Upper weather cover of an outdoor robot vehicle. Datum: vehicle centre, floor level; x to the rear, y to the right.
- Stands on a 2 mm seal at z 590. The lower body there is 1504 × 884 mm, with 90 mm corners and ends that fall back 15 mm at y ±350.
- Clears two inner hoops at x ±300, which reach y ±375 and z 1310; foam pads on them support the roof. Top below z 1500.
- Light bars, both sides: x −496 to 464, z 598 to 638, front end slanted by 70.
- Screen, left: 330 × 220, centred at x −12, z 1052.
- Sockets of 50 mm at z 745: rear at y ±108, right side at x 400. Four M5 screws each, on an 82 mm square; 68 mm at y +108.
- Two M5 screws in front, y ±150, z 630.
- Two plugged 10 mm service holes, right side, x −560, z 668 and 1075.
- Sun, rain, people leaning on it; 120 a year.

This is a large, closed, curved cover in modest numbers, so I thermoform it in ABS and rout the openings afterwards. One forming tool serves the whole run. Bare ABS turns brittle in the sun, so the cover is painted.

The wall is 5 mm. The sides and rear lean 1.1° so that the shell leaves the tool, and the front leans back on a 2200 mm radius. Long edges are rounded to 90 mm, the rear roof edge to 170 and the front one to 240, because sharp corners thin the sheet most. Roof and ends are crowned by 15 mm, which stiffens them and sheds water.

The draw is 738 mm deep and multiplies the sheet's area about three times. The starting sheet must be correspondingly thick, and the wall at the corners has to be measured on the first pulls.

Window and light slots have 2.5 mm corners for the router bit. Only 6 mm of wall remains under each light slot, so that strand needs backing from inside.

The part in CadQuery (millimetres):

```python
"""Hood."""

import math
import cadquery as cq

X, Y = cq.Vector(1, 0, 0), cq.Vector(0, 1, 0)
SHELL, DRAFT = 5, 1.1  # the shell's upright walls lean by the forming tool's draft
SEAM_Z = 590
SEAL_T = 2
HOOD_X, HOOD_Y, ROOF_Z = 752, 442, 1330
CROWN, CROWN_Y, EDGE_R = 15, 350, 90  # roof and ends fall by CROWN at CROWN_Y
TAIL_R, BROW_R, NOSE_R, NOSE_Z = 170, 240, 2200, 545
LIGHT_X = (-496, 464)
LIGHT_Z = (598, 638)
LIGHT_SLANT = 70
CUT_R = 2.5
WINDOW = (330, 220)
WINDOW_AT = (-12, 1052)
PORT_Z = 745
PORT_Y = 108
SIDE_PORT_X = 400
PORT_HOLE = 50
LARGE_PORT, SMALL_PORT = (100, 82, 84), (85, 68, 70)  # flange, screw pitch, cap
PLUG_X, PLUG_Z, PLUG_D = -560, (668, 1075), 10
NOSE_SCREW_Y, NOSE_SCREW_Z = 150, 630
CLEAR = {3: 3.4, 4: 4.5, 5: 5.5, 6: 6.6, 8: 9, 10: 11, 12: 13}
SIDES = (-1, 1)
LEAN = math.tan(math.radians(DRAFT))


def at(origin, z, x):
    """A place: its origin, where its z points and its x."""
    z = cq.Vector(z).normalized()
    return cq.Plane(origin, x - z * x.dot(z), z)


def four(pitch_x, pitch_y):
    return [(i * pitch_x / 2, j * pitch_y / 2) for i in SIDES for j in SIDES]


def drilled(d, depth, place, spots):
    return cq.Workplane(place).workplane(offset=SHELL).pushPoints(spots).circle(d / 2).extrude(-depth)


def hood_profile(inset, y):
    """The hood seen from the side, at y."""
    inset += CROWN * (y / CROWN_Y) ** 2
    foot, top, nose_r = SEAM_Z + 1, ROOF_Z - inset, NOSE_R - inset
    nose = [(NOSE_R - HOOD_X - math.sqrt(nose_r**2 - (z - NOSE_Z) ** 2), z) for z in (top, (top + foot) / 2, foot)]
    rear = [(HOOD_X - inset - (z - SEAM_Z) * LEAN, z) for z in (foot, top)]
    return (
        cq.Sketch()
        .segment(nose[2], rear[0])
        .segment(rear[0], rear[1])
        .segment(rear[1], nose[0])
        .arc(nose[0], nose[1], nose[2])
        .assemble()
        .vertices(">(1,1,0)")
        .fillet(TAIL_R - inset)
        .reset()
        .vertices(">(-1,1,0)")
        .fillet(BROW_R - inset)
        .reset()
        .moved(cq.Location((0, 0, -y)))
    )


def hood_body(inset, foot):
    flanks = [(s * (HOOD_Y - inset - (z - SEAM_Z) * LEAN), z) for s, z in ((-1, foot), (1, foot), (1, ROOF_Z + 20), (-1, ROOF_Z + 20))]
    section = cq.Workplane("YZ").workplane(offset=-(HOOD_X + 50)).polyline(flanks).close().extrude(2 * (HOOD_X + 50))
    return (
        cq.Workplane("XZ")
        .placeSketch(*[hood_profile(inset, y) for y in (-HOOD_Y - 12, 0, HOOD_Y + 12)])
        .loft()
        .intersect(section)
        .edges()
        .filter(lambda e: abs(e.Center().y) > CROWN_Y and e.Center().z > foot + 10)
        .fillet(EDGE_R - inset)
    )


def hood_side(side, x, z):
    """A place on the hood's flank, its z outward."""
    return at((x, side * (HOOD_Y - (z - SEAM_Z) * LEAN), z), (0, side, LEAN), X * -side)


def tail(length, y, z):
    """A place on the hood's rear wall, its z outward."""
    return at((length - CROWN * (y / CROWN_Y) ** 2 - (z - SEAM_Z) * LEAN, y, z), (1, 2 * CROWN * y / CROWN_Y**2, LEAN), Y)


def nose(y, z):
    """A place on the hood's front wall, its z outward."""
    r = NOSE_R - CROWN * (y / CROWN_Y) ** 2
    return at((NOSE_R - HOOD_X - math.sqrt(r**2 - (z - NOSE_Z) ** 2), y, z), (-1, 2 * CROWN * y / CROWN_Y**2, (z - NOSE_Z) / r), Y)


NOSE_SCREWS = [nose(s * NOSE_SCREW_Y, NOSE_SCREW_Z) for s in SIDES]
PORTS = [(tail(HOOD_X, -PORT_Y, PORT_Z), LARGE_PORT), (tail(HOOD_X, PORT_Y, PORT_Z), SMALL_PORT), (hood_side(1, SIDE_PORT_X, PORT_Z), LARGE_PORT)]
HOOD_HOLES = [
    *[(PORT_HOLE, place, [(0, 0)]) for place, _ in PORTS],
    *[(CLEAR[5], place, four(size[1], size[1])) for place, size in PORTS],
    *[(CLEAR[5], place, [(0, 0)]) for place in NOSE_SCREWS],
    *[(PLUG_D, hood_side(1, PLUG_X, z), [(0, 0)]) for z in PLUG_Z],
]

light = (
    cq.Workplane("XZ")
    .workplane(offset=-(HOOD_Y + 10))
    .polyline([(LIGHT_X[0], LIGHT_Z[0]), (LIGHT_X[1], LIGHT_Z[0]), (LIGHT_X[1], LIGHT_Z[1]), (LIGHT_X[0] + LIGHT_SLANT, LIGHT_Z[1])])
    .close()
    .extrude(2 * (HOOD_Y + 10))
    .edges("|Y")
    .fillet(CUT_R)
)

window = (
    cq.Workplane("XZ", origin=(WINDOW_AT[0], 0, WINDOW_AT[1]))
    .rect(*WINDOW)
    .extrude(HOOD_Y + 10)
    .edges("|Y")
    .fillet(CUT_R)
)

hood = hood_body(0, SEAM_Z + SEAL_T).cut(hood_body(SHELL, SEAM_Z + 1.5)).cut(light).cut(window)
for d, place, spots in HOOD_HOLES:
    hood = hood.cut(drilled(d, 3 * SHELL, place, spots))

result = hood
```
